The handle of a hand brake lever needs its core: the piece that takes the hand's pull to the lever's fork and houses the release linkage. Measure from the rear end, where the thumb button sits.

- Fork: two 4 mm plates, 4.4 mm apart, welded underneath from 199 to 226 mm. A pawl moves just ahead, from 227.5 mm.
- Hand: 200 N, 56 mm from the rear end.
- A rubber grip is stretched over the last 118 mm. It has an inner bead 3 mm wide and 0.5 mm high, centred at 6 mm.
- Button guide: a plastic cup of 18.9 mm, reaching 18 mm in, with a 21.4 mm flange that rests on the end face. Water drains through its floor.
- A 4 mm rod runs through, up to 6.3 mm off the axis at the front.

It is plated after welding and lives outdoors. 50,000 a year.

From the hand to the fork's edge is 143 mm, so 200 N bends the handle with 29 Nm. Stock 22 × 2 mm welded tube in S355 has a section modulus of 577 mm³ and sees 50 MPa. Its 18 mm bore clears the rod by 0.7 mm at its furthest off the axis.

The 2 mm wall is useful at the rear end, where metal comes off both sides. A 19 mm bore, 21 mm deep, takes the guide and leaves 3 mm behind its floor for water to run on down the tube. A groove 3 mm wide and 0.5 mm deep holds the grip's bead. Between them 1 mm of wall is left, behind the hand, where the bending is slight.

The tube is sawn, and the rear end is faced, bored, grooved and chamfered in one turning operation. Its length of 226 mm ends flush with the fork and short of the pawl. Both ends stay open, so plating liquid drains.

The model, in FreeCAD:

```python
"""Tube, along z from its front end, at the fork; the rear end is at z = TUBE_LENGTH."""

import FreeCAD as App
import Part
from FreeCAD import Vector

TUBE_D = 22
TUBE_WALL = 2
TUBE_LENGTH = 226
GUIDE_D, GUIDE_DEPTH, TUBE_CHAMFER = 19, 21, 0.3  # bored for the button guide
BEAD_AT, BEAD_WIDTH, BEAD_DEPTH = 6, 3, 0.5  # from the tube's end: a bead in the grip lies in a groove


def ring(outside, inside, length):
    return Part.makeCylinder(outside / 2, length).cut(Part.makeCylinder(inside / 2, length))


tube = ring(TUBE_D, TUBE_D - 2 * TUBE_WALL, TUBE_LENGTH)
tube = tube.cut(Part.makeCylinder(GUIDE_D / 2, GUIDE_DEPTH, Vector(0, 0, TUBE_LENGTH - GUIDE_DEPTH)))
rear = max(tube.Faces, key=lambda face: face.CenterOfMass.z)
tube = tube.makeChamfer(TUBE_CHAMFER, rear.Edges)

groove = ring(TUBE_D, TUBE_D - 2 * BEAD_DEPTH, BEAD_WIDTH).translated(
    Vector(0, 0, TUBE_LENGTH - BEAD_AT - BEAD_WIDTH / 2)
)

result = tube.cut(groove)
Part.show(result)
```
